- Two of these in a row pass the drive from a turbine pinion to the wheel shafts of a pool cleaner.
- Each turns on a fixed steel pin, 5 mm in diameter.
- All teeth are module 1, 20°. From the first pin: turbine pinion (12 teeth, profile shift 0.25) at 20.25 mm, second pin at 28 mm on the opposite side. From the second pin: a 35-tooth gear at 31.5 mm.
- The housing faces beside the gear are 14 mm apart; the 35-tooth gear's teeth run from 1 to 13 mm off the right-hand face. Its teeth and the pinion's are drafted 0.6° and thin toward that face.
- Pinion torque 0.08 N m, 0.16 N m peak; the idlers turn at 180 rpm.
- Runs flooded, with sand in the water and no grease.
- 40,000 a year, one part for both places.

Two equal idlers 28 mm apart at module 1 must have 28 teeth, and that also suits the pinion and the 35-tooth gear. The face is 12 mm wide, to match its neighbour.

The tooth load is 0.16 N m / 6 mm = 27 N at peak, about 6 MPa at the root. Acetal carries that easily, slides on steel with water alone, and hardly swells.

The 6 MPa need the whole face. The idler's teeth are drafted 0.6° from end to end, so two idlers fitted the same way round would touch at the right-hand end and stand 0.25 mm apart at the left; if a third of the face carried, the root would see about 19 MPa, and that end would wear first. So the second idler goes in end for end, and the flanks meet along the whole face. Hub, web and bore are the same from both ends, so the turned gear keeps its place and its end play. A dot on the web, 3 mm across and 0.3 mm high, marks the end where the teeth are thick: it faces right on the first pin and left on the second.

The turned idler thins toward the right, as the 35-tooth gear does, and those two would stand 0.25 mm apart at the right-hand end. The designer of the 35-tooth gear is therefore asked to draft its teeth 0.6° the other way, to thin toward the left, with their size at mid-face unchanged. The second idler's full face depends on that. The pinion stays as it is.

Both meshes push the gear the same way, so the pin sees 53 N. The bore runs the full 13.4 mm of the hub, which keeps the pressure to 0.8 MPa. It is 5.2 mm, moulded without draft so that it bears along its length. Small bosses at each end leave 0.6 mm of end play and keep the teeth off the housing.

Pockets from both sides leave a 2.5 mm web and a rim of about 2 mm, so the gear cools evenly and stays round.

The model, in build123d:

```python
"""Idler gear, along z from the right-hand face of its teeth (TRAIN_X), which lies 1 mm off the right-hand housing face (HUMP_X).
It stands as on the first pin; on the second it goes in end for end."""

import math
from build123d import *

WALL = 2.5
DRAFT = 0.6
LEAN = math.tan(math.radians(DRAFT))
PLAY = 0.3  # end play at each end
LAND = 6.5  # length of a seat that is moulded without draft
PRESSURE = math.radians(20)
IDLER_Z = 28
EASE = 0.09
TRAIN_X, TRAIN_W = -41, 12
PIN_D = 5
SHAFT_RUN = 0.2
HUMP_X = -42
DOT_D, DOT_H = 3, 0.3  # on the web, toward the end where the teeth are thick


def polar(r, degrees, about=(0, 0)):
    return about[0] + r * math.cos(math.radians(degrees)), about[1] + r * math.sin(math.radians(degrees))


def via(point):
    """In an outline: the middle of an arc between its neighbours."""
    return ("via", *point)


def outline(points, plane=Plane.XY):
    """A face through corners (u, v), rounded corners (u, v, radius), arcs via() and lists of spline points."""
    edges, rounds, last, middle = [], [], None, None
    at = lambda p: Vector(p[0], p[1])
    for p in [*points, points[0][0] if isinstance(points[0], list) else points[0][:2]]:
        if p[0] == "via":
            middle = at(p[1:])
            continue
        here = at(p[0] if isinstance(p, list) else p)
        if last is not None and (here - last).length > 1e-6:
            edges.append(Edge.make_line(last, here) if middle is None else Edge.make_three_point_arc(last, middle, here))
        if isinstance(p, list):
            edges.append(Edge.make_spline([at(q) for q in p]))
            here = at(p[-1])
        elif len(p) == 3:
            rounds.append((here, p[2]))
        last, middle = here, None
    face = Face(Wire(edges))
    for corner, radius in rounds:
        face = face.fillet_2d(radius, [face.vertices().sort_by_distance(corner)[0]])
    return plane * (face if face.normal_at().Z > 0 else -face)


def disc(d, at=(0, 0), plane=Plane.XY):
    return plane * Pos(*at) * Face(Wire.make_circle(d / 2))


def level(w):
    return Plane.XY.offset(w)


def half_section(points):
    """An outline in (r, z), to be revolved about z."""
    return outline(points, Plane.XZ)


def turned(points):
    return Solid.revolve(half_section(points), 360, Axis.Z)


def running_bore(d, z0, z1, land=LAND):
    """A bore on two core pins that meet in its middle: a land on each, drafted beyond, with a lead-in."""
    middle, half = (z0 + z1) / 2, (z1 - z0) / 2 - 0.4
    wall = [(d / 2, min(land, half))] + [(d / 2 + LEAN * (half - land), half)] * (half > land)
    wall.append((wall[-1][0] + 0.5, half + 0.5))
    return turned([(0, z0 - 0.1), *((r, middle - z) for r, z in wall[::-1]), *((r, middle + z) for r, z in wall), (0, z1 + 0.1)])


def inset(corners, by):
    """An anticlockwise polygon with every side moved inward."""
    corners, out = [Vector(*p) for p in corners], []
    for k, corner in enumerate(corners):
        before, after = (corner - corners[k - 1]).normalized(), (corners[(k + 1) % len(corners)] - corner).normalized()
        p = corner + Vector(-before.Y - after.Y, before.X + after.X) * (by / (1 + before.dot(after)))
        out.append((p.X, p.Y))
    return out


def teeth(count, z, module=1.0, shift=0.0, ease=EASE, less=0.0, tip=1.0, root=1.35):
    """Involute teeth with round roots at height z, the first on +x. shift, tip and root are in modules. ease thins each flank;
    less comes off all round, for draft. From 80 teeth on, a flank is straight within 0.04."""
    curved = count < 80
    base, off = module * count / 2 * math.cos(PRESSURE), less * curved
    top, bottom = module * (count / 2 + tip + shift) - off, module * (count / 2 - root + shift) - off
    foot = bottom + module / 4 * curved
    start = base if foot + off < base - module / 4 else foot
    involute = lambda a: math.tan(a) - a
    half = lambda r: math.degrees((math.pi / 2 + 2 * shift * math.tan(PRESSURE)) / count + involute(PRESSURE)
                                  - involute(math.acos(min(base / r, 1))) - (ease + off) / base)
    middle = (start + top) / 2
    flank = [foot] * (start > foot) + [start] + [middle] * curved + [top]
    points = []
    for k in range(count):
        for way in (-1, 1):
            for r in flank[::-way]:
                point = polar(r, 360 * k / count + way * half(r))
                points.append(via(point) if r == middle else point)
        points += [via(polar(bottom, 360 * (k + 0.5) / count))] * curved
    return outline(points if curved else inset(points, less), level(z))


def toothed(count, z0, z1, less=0.0, lean=LEAN, **form):
    """Teeth from z0 to z1, drafted toward z1."""
    ends = teeth(count, z0, less=less, **form), teeth(count, z1, less=less + lean * abs(z1 - z0), **form)
    return Solid.make_loft([f.outer_wire() for f in ends], ruled=True)


def cored(inner_d, outer_d, z0, z1):
    """A ring-shaped pocket from the face at z0 to the web at z1."""
    taper = abs(z1 - z0) * 0.03
    return turned([(inner_d / 2, z0), (inner_d / 2 + taper, z1), (outer_d / 2 - taper, z1), (outer_d / 2, z0)])


hub_d = PIN_D + 5
with BuildPart() as idler:
    add(toothed(IDLER_Z, 0, TRAIN_W, -LEAN * TRAIN_W / 2))
    add([cored(hub_d, IDLER_Z - 7, 0, (TRAIN_W - WALL) / 2),
         cored(hub_d, IDLER_Z - 7, TRAIN_W, (TRAIN_W + WALL) / 2)], mode=Mode.SUBTRACT)
    extrude(disc(DOT_D, ((hub_d + IDLER_Z - 7) / 4, 0), level(TRAIN_W / 2)), -WALL / 2 - DOT_H)
    extrude([disc(hub_d - 0.5, plane=level(z)) for z in (HUMP_X + PLAY - TRAIN_X, TRAIN_W)], TRAIN_X - HUMP_X - PLAY)
    add(running_bore(PIN_D + SHAFT_RUN, HUMP_X + PLAY - TRAIN_X, TRAIN_W + TRAIN_X - HUMP_X - PLAY), mode=Mode.SUBTRACT)

result = idler.part
```
